- Seat of a folding swing handle on a cabinet door. 1,400 a year; indoors, touched daily.
- Datum: spindle axis on the door's outer face.
- Door: 2 mm steel with an opening 24.4 x 36.4 round the axis. Screws 4.8 come from behind, 50 and 157 below.
- Lock rods run from 8 mm behind the face.
- Spindle: 12 across, turned 90° with 3 N m. Its collar, 18 across, lies 4 to 5.9 in front of the door. A lug on it, radius 12.5 and 30° wide, must stop at both ends.
- Lever: a channel 30 wide outside and 24 inside. Folded down, it reaches 169 below the axis and 20 in front of the door, and must not turn. Its hook, 8 wide, catches behind the lock's disc; the hook's back lies 142.6 below the axis, and 2.9 lower while it is being hooked in.
- Lock: a barrel 11 across, 130 below, with a disc 17.4 across lying 8.5 to 11.3 in front. Its tail, hollow 6 across and 5.8 deep, ends 0.2 short of the door. Turned by key, it must stay where it is left.

The shape joins a bearing, a lock seat and a cover, and 1,400 a year pay for a mould. I use PA6 with 30 % glass, stiff enough for the bearing, with 2.5 mm walls and a hollow back.

The housing is 32 x 220. A boss stands in the door's opening with 0.2 to spare all round, and places the housing. With that play it can't take the handle's torque, which goes into the two screws: 107 apart, they bear 3000 / 107 = 28 N each, little for their size. The boss ends 7.8 behind the face, just short of the rods. The spindle runs in a 12.3 bore. In front of it, a 120° pocket gives the 30° lug its 90° of travel, and its ends are the stops.

A rib 23.4 wide stands 8 mm out of the deck. The folded lever's channel drops over it and can't turn.

The lock sits in this rib, in an eye of 11.2. Below it, a slot 8.6 wide lets the lever's hook in. An eye of 10.96 would grip the 11 mm barrel, but can't be trusted to: eye and barrel can each be 0.05 out, more than the 0.04 of grip, and nylon under load slackens with time. So the barrel turns freely, and a rubber plug 5 across and 7 long, held by a drop of glue in its hollow tail, presses on the door and keeps the disc against the rib. The plug has 6 mm there up to the door, and at most 6.2 once the disc has moved forward to the rib, so it stays squeezed by at least 0.8 mm. Rubber of 60 Shore A, with a modulus of about 3 N/mm2, then presses with 3 x 0.8 / 7 x 19.6 = 6.7 N. If half of that is lost with time, friction of 0.2 at a radius of 7 still holds 3.35 x 0.2 x 7 = 4.7 N mm. The lock weighs about 10 g; even 2 mm off its axis, that turns it with only 0.2 N mm. The plug itself could do more: it twists as the key turns, and dry on the door, with friction of 1 at a mean radius of 1.7, it would spring back with up to 3.35 x 1 x 1.7 = 5.7 N mm. So its end gets a dab of silicone grease; with friction of 0.2 there, 1.1 N mm is left, and with the weight 1.3, well under 4.7.

CAD program (build123d, mm):

```python
"""Handle housing. The spindle's axis is y, the door's face y = 0. The rib keeps the folded lever from turning."""

import math
from build123d import *

SMALL_PILOT = 3.7
WALL, DRAFT = 2.5, 1  # of mouldings and die castings
HANDLE = (32, 220)
SPINDLE_RISE = 80
HANDLE_DECK, LEVER_FACE, COLLAR_SEAT = 6, 20, 4  # in front of the door
HANDLE_BOSS = (24, 36)
HANDLE_RIB = (1.8, 70)
HANDLE_SCREWS = (-50, -157)
SPINDLE = 12
BARREL = 11
BARREL_Z = -130
LEVER_HOOK, LEVER_HOOK_Z = (8, 3.5), (-5.9, -9.1, -12.6)  # its width and its barb's thickness; the barb's tip, root and back, from the lock
LEVER_SLIDE = 2.9  # before it is pinned, the lever slides this far to hook in
ROD_Y = 8
CENTRE = ((0, 0),)


def sketch_plane(axis, at):
    return {"x": Plane.YZ.offset(at), "y": Plane.XZ.offset(-at), "z": Plane.XY.offset(at)}[axis]


def figure(axis, at, size, spots=CENTRE, r=0):
    """A sketch of circles (a diameter), rectangles (a pair) or polygons (a list), with corners of radius r."""
    with BuildSketch(sketch_plane(axis, at)) as sketch:
        with Locations(*spots):
            if isinstance(size, list):
                Polygon(*size, align=None)
            elif not isinstance(size, tuple):
                Circle(size / 2)
            elif r == min(size) / 2:
                SlotOverall(max(size), min(size), rotation=90 * (size[1] > size[0]))
            elif r:
                RectangleRounded(*size, r)
            else:
                Rectangle(*size)
        if r and isinstance(size, list):
            fillet(sketch.vertices(), r)
    return sketch.sketch


def raised(sketch, axis, span, mode=Mode.ADD, draft=0, r=0):
    """Extrudes a sketch along the axis over the span. With draft (degrees) it narrows toward the span's end."""
    way = Vector(*[(a == axis) * (span[1] - span[0]) for a in "xyz"])
    solids = [Solid.extrude(face, way) for face in sketch.faces()]
    if draft:
        root = Plane(sketch.faces()[0].center(), z_dir=way)
        solids = [solid.draft(solid.faces().sort_by(Axis(root.origin, way))[1:-1], root, draft) for solid in solids]
    if r:
        solids = [solid.fillet(r, [edge for edge in solid.edges() if abs((edge % 0).dot(way.normalized())) > 0.5]) for solid in solids]
    add(solids, mode=mode)


def pad(axis, span, size, spots=CENTRE, r=0, draft=0, mode=Mode.ADD):
    """Walls with a mould's draft keep their corner radius from end to end."""
    after = r if 0 < abs(draft) <= 2 * DRAFT and isinstance(size, tuple) and r < min(size) / 2 else 0
    raised(figure(axis, span[0], size, spots, r - after), axis, span, mode, draft, after)


def cut(axis, span, size, spots=CENTRE, r=0, draft=0):
    pad(axis, span, size, spots, r, draft, Mode.SUBTRACT)


def block(x, y, z, mode=Mode.ADD):
    with Locations((min(x), min(y), min(z))):
        Box(*(abs(b - a) for a, b in (x, y, z)), align=Align.MIN, mode=mode)


def notch(x, y, z):
    block(x, y, z, Mode.SUBTRACT)


def both(size, middle=0):
    return middle - size / 2, middle + size / 2


def grid(us, vs):
    return [(u, v) for u in us for v in vs]


def polar(radius, angle):
    return radius * math.cos(math.radians(angle)), radius * math.sin(math.radians(angle))


def sector(axis, span, radius, start, end, mode=Mode.ADD):
    with BuildSketch(sketch_plane(axis, span[0])) as sketch:
        with BuildLine():
            CenterArc((0, 0), radius, start, end - start)
            Polyline(polar(radius, end), (0, 0), polar(radius, start))
        make_face()
    raised(sketch.sketch, axis, span, mode)


def inside_corners(axis):
    return [edge for edge in edges().filter_by(axis) if edge.is_interior]


def housing_shape(inset):
    """The handle housing's outside, or with an inset its hollow."""
    wide, long = HANDLE
    top, foot = long / 2 - SPINDLE_RISE, -long / 2 - SPINDLE_RISE
    deck, end, crest = inset - HANDLE_DECK, 1.15 * inset - 9, 1.15 * inset - 19
    with BuildPart() as part:
        pad("y", (0, -LEVER_FACE), (wide - 2 * inset, long - 2 * inset), [(0, -SPINDLE_RISE)], r=6 - inset, draft=DRAFT)
        pad("x", both(wide), [(0, foot), (0, top), (end, top), (crest, top - 18), (crest, foot + 18), (end, foot)], mode=Mode.INTERSECT)
        cut("y", (deck, -LEVER_FACE), (2 * wide, long - 32 + 2 * inset), [(0, 2 - SPINDLE_RISE)], draft=-DRAFT)
        cut("y", (deck, -LEVER_FACE), 37 + 2 * inset, draft=-DRAFT)
        pad("y", (deck, deck - 8), (23.4 - 2 * inset, 125 - 2 * inset), [(0, -103.5)], r=4 - inset, draft=DRAFT)
        fillet(part.edges().filter_by_position(Axis.Y, deck - 8.01, deck - 7.99).filter_by(Plane.XZ), 1)
    return part.part


under, rear, seat, floor = WALL - HANDLE_DECK, ROD_Y - 0.2, -COLLAR_SEAT, 2.2 - COLLAR_SEAT
outside, inside = housing_shape(0), housing_shape(WALL)
with BuildPart() as part:
    add(outside)
    add(inside, mode=Mode.SUBTRACT)
    fillet([edge for edge in inside_corners(Axis.Z) if edge.length > 0.75 * HANDLE[1]], 1)
    pad("y", (0, -12), 9.6, grid([0], HANDLE_SCREWS), draft=-0.5)
    pad("y", (under, 0), HANDLE_RIB, grid(both(21), [-HANDLE_RIB[1] / 2]), draft=DRAFT)
    pad("y", (under, rear), (HANDLE_BOSS[0] + 0.1, HANDLE_BOSS[1] + 0.1), r=3, draft=DRAFT)
    cut("y", (rear, floor), (HANDLE_BOSS[0] - 4, HANDLE_BOSS[1] - 4), r=1.5, draft=DRAFT)
    cut("y", (floor, under), (17, 4), [(0, -13.5)], r=1, draft=DRAFT)
    pad("y", (floor, rear), SPINDLE + 2 * WALL, draft=DRAFT)
    cut("y", (seat, rear), SPINDLE + 0.3, draft=-0.5)
    cut("y", (seat, seat + 0.6), SPINDLE + 1.3, draft=45)
    cut("y", (-HANDLE_DECK, seat), 18.4)
    sector("y", (-HANDLE_DECK, seat), 13, 30, 150, Mode.SUBTRACT)  # the spindle's lug runs here
    cut("y", (0, -12), SMALL_PILOT + 0.1, grid([0], HANDLE_SCREWS), draft=0.5)
    cut("y", (-LEVER_FACE, under), BARREL + 0.2, [(0, BARREL_Z)])  # the lock turns freely in this eye, which the slot for the lever's hook opens below; a rubber plug in its tail keeps it as it is turned
    notch(both(LEVER_HOOK[0] + 0.6), (-LEVER_FACE, under), (BARREL_Z, BARREL_Z + LEVER_HOOK_Z[2] - LEVER_SLIDE - 0.3))

result = part.part
```
